Inside a toy's head, one piece joins skull, jaw and neck; the head is thrown off in play and pressed back on by hand, 200,000 a year. Datum is the jaw's hinge axis. The neck's top face lies 2.4 mm below it, with a level socket 3.72 mm square and 8 mm deep. At the socket's back a sprung tooth, 1.4 mm wide in a 2.6 mm slot, has its tip 2.1 mm from the socket's axis and 3.4 mm below the hinge; it must hold the head until the neck stops dead. The skull leans back 18°. In its frame its open back, 32 mm wide and reaching 26 mm up, lies 3.6 mm ahead of the hinge, with 3 mm sockets at ±11.9 mm, 14.7 mm up. The jaw has 3 mm sockets, 3.5 mm deep, with mouths at ±13 mm. Round them, stop faces leave a 70° gap, between 2.7 and 4.4 mm radius, from 63° ahead of straight down to 7° behind when shut. The jaw opens 20° and must stay where it is put.

All three joints meet here, so the carrier is one ABS moulding with a stepped parting.

A cap, 3.2 mm deep, closes the skull's back, with two ribbed 3 mm pegs. Three ribs inside it carry a press on the head down to the neck.

The neck peg is 3.6 mm square and 7.9 mm long, set 18° to the cap so that it stands upright. A ridge on its back overlaps the tooth by 0.35 mm. Its upper flank is at 45°, so a sharp jerk frees the head, and its long lower slope eases it in.

A cross bar carries the jaw. The left peg is slit, and each prong stands 0.12 mm proud of the socket's radius, which brakes the jaw. The right peg is 2.8 mm and runs free, so only one side needs a close fit. A key 50° wide under each peg leaves 20° in the 70° gap.

CAD program (CadQuery, mm):

```python
"""Head carrier, in the skull's tilted frame, with its origin on the jaw's hinge. LOCK_ROOT, LOCK_Z and JAW_Z are heights above the floor."""

import math
import cadquery as cq

WALL = 1.2
PIN_DRAFT = 0.7
PEG_D = 3.0  # the pegs for skull and jaw
RIB, RIB_D = 0.12, 0.6  # crush ribs hold what stays put: 0.24 tight, against 0.1 of moulding scatter
PLAY = 0.2
LEAD_IN = 0.3
GUIDE_PLAY = 0.1
LOCK_W = 1.4
LOCK_ROOT = 53.6
LOCK_Z = 59.2
LOCK_CATCH = 0.35
SOCKET_LIP = 0.3
JAW_Z = 62.6
HEAD_TILT = 18
SKULL_BACK = -3.6
SKULL_PEGS = [(-11.9, 14.7), (11.9, 14.7)]
CARRIER_CAP = [(0, 25.9), (9, 22.4), (15.4, 16.4), (15.4, 10.6), (12.6, 7.6), (12.6, 4.5)]
CARRIER_DEPTH, CARRIER_DRAFT = 3.2, 24
CARRIER_RIBS, CARRIER_RIB_PITCH = 3, 2.8  # inside the cap, they carry a press on the head down to the neck
NECK_HUB = 2.0
NECK_TOP = 6.4
NECK_SEAT = -2.4
NECK_END = -10.3
NECK_FLATS = 3.6
NECK_CORNER = 0.7
JAW_X, JAW_PRONG_ROOT, JAW_PEG_END, JAW_PRELOAD = 13.0, 10.2, 16.4, 0.12
JAW_KEY_IN = 2.9
JAW_KEY_R = 4.15
JAW_KEY_H = 1.9
KEY_HALF = 25

side = cq.Plane.YZ()  # for (y, z) outlines; heights run along x
front = cq.Plane.XZ()  # for (x, z) outlines; heights run forward, along -y


def both_sides(half):
    """A whole outline from its half with u >= 0."""
    return [*half, *((-u, v) for u, v in reversed(half) if u)]


def rect(u0, u1, v0, v1):
    return [(u0, v0), (u1, v0), (u1, v1), (u0, v1)]


def inset(outline, by):
    """The outline, anticlockwise, with each side moved inward."""
    if sum(a[0] * b[1] - b[0] * a[1] for a, b in zip(outline, [*outline[1:], outline[0]])) < 0:
        outline = outline[::-1]
    corners = [cq.Vector(*p) for p in outline]
    inward = [cq.Vector(0, 0, 1).cross(b - a).normalized() for a, b in zip(corners, [*corners[1:], corners[0]])]
    moved = [p + (inward[k - 1] + inward[k]) * (by / (1 + inward[k - 1].dot(inward[k]))) for k, p in enumerate(corners)]
    return [(p.x, p.y) for p in moved]


def corner_arcs(outline, convex, concave):
    """Start and end of the arc at each corner of an anticlockwise outline, from the radii of its two kinds of corner."""
    corners = [cq.Vector(*p) for p in outline]
    ways = [(b - a).normalized() for a, b in zip(corners, [*corners[1:], corners[0]])]
    arcs = []
    for k, p in enumerate(corners):
        turn = math.atan2(ways[k - 1].cross(ways[k]).z, ways[k - 1].dot(ways[k]))
        reach = (convex if turn > 0 else concave) * abs(math.tan(turn / 2))
        arcs.append((p - ways[k - 1] * reach, p + ways[k] * reach))
    return arcs


def pad(plane, outline, root, tip, corner, draft, edge=0.0):
    """A drafted extrusion that narrows from the height root to the height tip, where its edge is rounded."""
    shrink = abs(tip - root) * math.tan(math.radians(draft))
    body = cq.Workplane(plane)
    for by, step in ((0, root), (shrink, tip - root)):
        arcs = corner_arcs(inset(outline, by), corner + shrink - by, corner + by)
        body = body.workplane(offset=step).moveTo(arcs[-1][1].x, arcs[-1][1].y)
        for start, end in arcs:
            body = body.lineTo(start.x, start.y).tangentArcPoint(end, relative=False)
        body = body.close()
    body = body.loft(ruled=True)
    if edge:
        body = body.faces(cq.selectors.DirectionMinMaxSelector(plane.zDir, tip > root)).edges().fillet(edge)
    return body


def prism(plane, outline, start, end):
    """A straight extrusion with sharp corners."""
    return cq.Workplane(plane).workplane(offset=start).polyline(outline).close().extrude(end - start)


def axial(plane, at):
    """Workplane for the (radius, height) profile of a round body about the plane's normal."""
    return cq.Workplane(cq.Plane(plane.toWorldCoords(at), plane.xDir, -plane.yDir))


def turned(plane, at, profile):
    """A round body about the plane's normal, from (radius, height) points."""
    points = [(0, profile[0][1]), *profile, (0, profile[-1][1])]
    return axial(plane, at).polyline(points).close().revolve(360, (0, 0, 0), (0, 1, 0))


def post(plane, at, d, root, tip, draft=PIN_DRAFT):
    """A round boss or core pin, d across at its root."""
    return turned(plane, at, [(d / 2, root), (d / 2 - abs(tip - root) * math.tan(math.radians(draft)), tip)])


def peg(plane, at, d, root, tip):
    """A straight peg with a lead-in."""
    return turned(plane, at, [(d / 2, root), (d / 2, tip - math.copysign(LEAD_IN, tip - root)), (d / 2 - LEAD_IN, tip)])


def bead(plane, at, start, end, d):
    """A half-buried rib with round ends."""
    r = d / 2
    mid = r * math.sqrt(0.5)
    return (
        axial(plane, at)
        .moveTo(0, start - r)
        .threePointArc((mid, start - mid), (r, start))
        .lineTo(r, end)
        .threePointArc((mid, end + mid), (0, end + r))
        .close()
        .revolve(360, (0, 0, 0), (0, 1, 0))
    )


def hexagon(at, d):
    """A ribbed peg's outline, with a corner at its top and bottom."""
    return [(at[0] + d / 2 * math.sin(math.radians(a)), at[1] + d / 2 * math.cos(math.radians(a))) for a in range(0, 360, 60)]


def ribbed_peg(plane, at, d, root, tip):
    """A peg for a round socket. Three ribs crush, and its flats stay clear, so that scatter doesn't crack the boss."""
    body = pad(plane, hexagon(at, d), root, tip, 0.25, 0, 0.2)
    radius = d / 2 + RIB - RIB_D / 2
    for a in (90, 210, 330):
        spot = (at[0] + radius * math.cos(math.radians(a)), at[1] + radius * math.sin(math.radians(a)))
        body = body.union(bead(plane, spot, root, tip - LEAD_IN - RIB_D / 2, RIB_D))
    return body


def prongs(d, root, tip, slit):
    """A slit peg along x that turns stiffly: each prong presses on its eye with a land at its tip."""
    land = turned(side, (0, JAW_PRELOAD), [(d / 2, tip - 1.1), (d / 2, tip - 0.4), (d / 2 - LEAD_IN, tip)])
    upper = cq.Workplane("XY").workplane(offset=slit / 2).box(3 * tip, 2 * d, d, centered=(True, True, False))
    return post(side, (0, 0), d - 0.1, root, tip - 1, 0).union(land).intersect(upper).mirror("XY", union=True)


def stop_key(inner, outer, start, end):
    """A key under the x axis that stands clear of the prongs, so that they can still spring."""
    half = math.radians(KEY_HALF)
    u, v = outer * math.sin(half), -outer * math.cos(half)
    return (
        cq.Workplane(side)
        .workplane(offset=start)
        .moveTo(-inner * math.tan(half), -inner)
        .lineTo(-u, v)
        .threePointArc((0, -outer), (u, v))
        .lineTo(inner * math.tan(half), -inner)
        .close()
        .extrude(end - start)
    )


# Cap, hollow behind
cap, floor = both_sides(CARRIER_CAP), -SKULL_BACK - CARRIER_DEPTH + WALL
carrier = pad(front, cap, -SKULL_BACK, -SKULL_BACK - CARRIER_DEPTH, 0.9, CARRIER_DRAFT, 0.8)
pocket = pad(front, inset(cap, 1.4), -SKULL_BACK, floor, 0.3, CARRIER_DRAFT)
rib = pad(front, rect(-WALL / 2, WALL / 2, 0, 30), floor, -SKULL_BACK, 0.2, 0.55)
for k in range(CARRIER_RIBS):
    pocket = pocket.cut(rib.translate(((k - (CARRIER_RIBS - 1) / 2) * CARRIER_RIB_PITCH, 0, 0)))
carrier = carrier.cut(pocket)

# Pegs for the skull
for at in SKULL_PEGS:
    carrier = carrier.union(post(front, at, PEG_D + 1.4, 1.2, -SKULL_BACK))
    carrier = carrier.union(ribbed_peg(front, at, PEG_D, -SKULL_BACK - 0.3, 7.1))

# Neck, level with the floor, in the tilted frame of the head
neck = cq.Plane.XY().rotated((HEAD_TILT, 0, 0))
upright = cq.Plane((0, 0, 0), (1, 0, 0), -neck.yDir)
carrier = carrier.union(pad(upright, rect(-3.4, 3.4, NECK_SEAT, NECK_TOP), NECK_HUB, -NECK_HUB, 0.3, 0.6, 0.2))
half = NECK_FLATS / 2
carrier = carrier.union(pad(neck, rect(-half, half, -half, half), NECK_SEAT + 0.3, NECK_END, NECK_CORNER, 0.55, 0.4))
lock, crest = LOCK_Z - JAW_Z + SOCKET_LIP - GUIDE_PLAY, half + SOCKET_LIP + LOCK_CATCH
ridge = [(half - 0.2, lock + 0.2), (crest, lock + half - crest), (crest, lock + half - crest - 0.2), (half - 0.2, LOCK_ROOT - JAW_Z)]
neck_side = cq.Plane((0, 0, 0), neck.yDir, neck.xDir)
carrier = carrier.union(prism(neck_side, ridge, -LOCK_W / 2 - 0.2, LOCK_W / 2 + 0.2))  # the socket's sprung tooth hooks over this ridge

# Bars and stop keys for the jaw
bar = turned(side, (0, 0), [(2, 3), (2, 6), (3.3, 6.2), (3.3, 7.2), (2, 7.4), (2, 8.8), (3.3, 9), (3.3, JAW_X - 0.1), (PEG_D / 2, JAW_X)])
bar = bar.edges().filter(lambda e: e.geomType() == "CIRCLE" and abs(e.radius() - 3.3) < 0.01 and e.Center().x < JAW_X - 1).fillet(0.3)
bar = bar.union(stop_key(1, JAW_KEY_R, JAW_X - 1.5, JAW_X - 0.2))
bar = bar.union(stop_key(JAW_KEY_IN, JAW_KEY_R, JAW_X - 0.5, JAW_X + JAW_KEY_H))
carrier = carrier.union(bar).union(bar.mirror("YZ"))

# Pegs for the jaw
carrier = carrier.union(pad(side, rect(-2.5, 2.5, -3.35, 3.35), JAW_PRONG_ROOT - 1, JAW_X - 0.1, 0.4, 0))
carrier = carrier.cut(prism(side, rect(-4, 4, -2.25, 2.25), JAW_PRONG_ROOT, JAW_X))
carrier = carrier.union(prongs(PEG_D, JAW_PRONG_ROOT, JAW_PEG_END, 0.8))  # the left peg brakes the jaw, at a strain of 0.7%; the right one runs free
carrier = carrier.union(peg(side, (0, 0), PEG_D - PLAY, -JAW_X, -JAW_PEG_END))

result = carrier
```
